Inside a walking exoskeleton's backpack, a battery sits in a metal case with a little room round it. Something soft must fill that room on three faces, so that the battery neither rattles nor chafes.

- Battery: 180 × 75 × 70 mm, 1.45 kg, with its four long edges rounded to 6 mm.
- Faces to pad: the 180 × 75 top and both 180 × 70 sides. One piece should fit all three.
- Gap between battery and case: 2 mm on each of these faces.
- On one side, leads leave through a 22 mm hole centred 70 mm from the battery's middle, along its length. Keep clear of it.
- Motion: the jolts of walking and of setting the pack down.
- Three in each machine, 30 a year.

Foam 3 mm thick, squeezed into the 2 mm gap, stays under pressure and takes up the scatter of a folded case. Foam of just 2 mm would be loose as soon as the case came out slightly large.

The rounded edges leave 58 mm of flat on the sides and 63 on the top, so a width of 56 mm lies flat on all three. The length is 104 mm. It ends 52 mm from the middle, 7 mm short of the lead hole's edge.

At rest the battery's 14 N on 104 × 56 mm is only 2.4 kPa, but setting the pack down multiplies it. At an assumed 5 g it is 71 N, or 12 kPa, and a very soft foam would be crushed flat. So the sheet must be of a medium grade, which presses back with about 12 kPa when squeezed by a third, as it is here. The pads are plain rectangles cut from sheet and glued to the battery, so they stay in place while the case is pushed over.

CAD program (CadQuery, mm):

```python
"""Battery pad."""

import cadquery as cq

BATTERY_H = 70
BATTERY_PAD_L = 104
BATTERY_PAD_T = 3

result = cq.Workplane("XY").box(
    BATTERY_PAD_L, BATTERY_H - 14, BATTERY_PAD_T, centered=(True, True, False)
)
```
